- First gear of a small drive: it sits on a brushed motor's shaft and turns a plastic gear.
- Datum: the free end of the shaft, z = 0, with the motor toward +z.
- Shaft: steel, 2.3 mm across. The pinion goes on from the free end and must not slip.
- Mating gear: 42 teeth, module 0.5, 20°, profile shift -0.3, axis 13.5 mm away, teeth from z = 0.3 to 3.3.
- The motor's pilot face is at z = 7. The finished motor goes in through an 8.06 mm hole, pinion first.
- Torque 3.5 mN·m at 4,600 rpm, 20 mN·m for half a second when the wheel jams. Backlash is needed.
- 200,000 a year.

At 13.5 mm from a 42-tooth gear of module 0.5, the pinion gets 2 × 13.5 / 0.5 - 42 = 12 teeth. So few would be undercut, and a profile shift of +0.3 prevents that. It also matches the gear's -0.3, so the centre distance stays 13.5 mm. The tips are then 7.3 mm across and pass the 8.06 mm hole.

Free-cutting brass holds a press fit on a warm shaft, where plastic would creep. At 200,000 a year the blanks are turned from bar, reamed and hobbed on the bore, so the teeth run true to it. The bore is 2.28 mm, 0.02 tight, with 1.4 mm of metal between it and the tooth roots. A chamfer at the motor end leads the shaft in.

The teeth are 4 mm long, so they overlap the 3 mm gear at both ends. Each is 0.045 mm thinner than nominal, which gives the pinion's half of the backlash. A jam puts 20 / 3 = 6.7 N on them.

The part in CadQuery (millimetres):

```python
"""Motor pinion."""

import math
import cadquery as cq

LEAD_IN = 0.3
STAGES = [(0.5, 12, 42), (0.7, 13, 32), (0.8, 13, 35), (0.9, 12, 30)]
PRESSURE_ANGLE = 20
SHIFT = 0.3  # plus on the pinions, minus on the wheels
THINNING = 0.09  # modules off each tooth, for backlash
DEDENDUM = 1.25
PINION_FACE = 4
PINION_BORE = 2.28


def polar(length, angle):
    return length * math.cos(math.radians(angle)), length * math.sin(math.radians(angle))


def root_radius(module, teeth, shift, dedendum=DEDENDUM):
    return module * (teeth / 2 - dedendum + shift)


def tip_radius(module, teeth, shift):
    return module * (teeth / 2 + 1 + shift)


def toothing(module, teeth, shift, thinning=THINNING, dedendum=DEDENDUM):
    """Involute spur teeth with round roots; one tooth lies on +x."""
    alpha = math.radians(PRESSURE_ANGLE)
    base = module * teeth / 2 * math.cos(alpha)
    root, tip = root_radius(module, teeth, shift, dedendum), tip_radius(module, teeth, shift)
    start = max(base, root + 0.3 * module)

    def half_angle(r):
        phi = math.acos(min(base / r, 1))
        return math.degrees((math.pi / 2 + 2 * shift * math.tan(alpha) - thinning) / teeth + math.tan(alpha) - alpha - math.tan(phi) + phi)

    pitch, radii = 360 / teeth, (start, (start + tip) / 2, tip)
    outline = cq.Workplane("XY").moveTo(*polar(start, -half_angle(start)))
    for k in range(teeth):
        rising = [polar(r, k * pitch - half_angle(r)) for r in radii]
        falling = [polar(r, k * pitch + half_angle(r)) for r in radii[::-1]]
        outline = (
            outline.threePointArc(rising[1], rising[2])
            .lineTo(*falling[0])
            .threePointArc(falling[1], falling[2])
            .threePointArc(polar(root, (k + 0.5) * pitch), polar(start, (k + 1) * pitch - half_angle(start)))
        )
    return outline.close()


module, teeth, _ = STAGES[0]
pinion = (
    toothing(module, teeth, SHIFT)
    .extrude(PINION_FACE)
    .faces(">Z")
    .workplane(origin=(0, 0, PINION_FACE))
    .cskHole(PINION_BORE, PINION_BORE + 2 * LEAD_IN, 90)
)

result = pinion
```
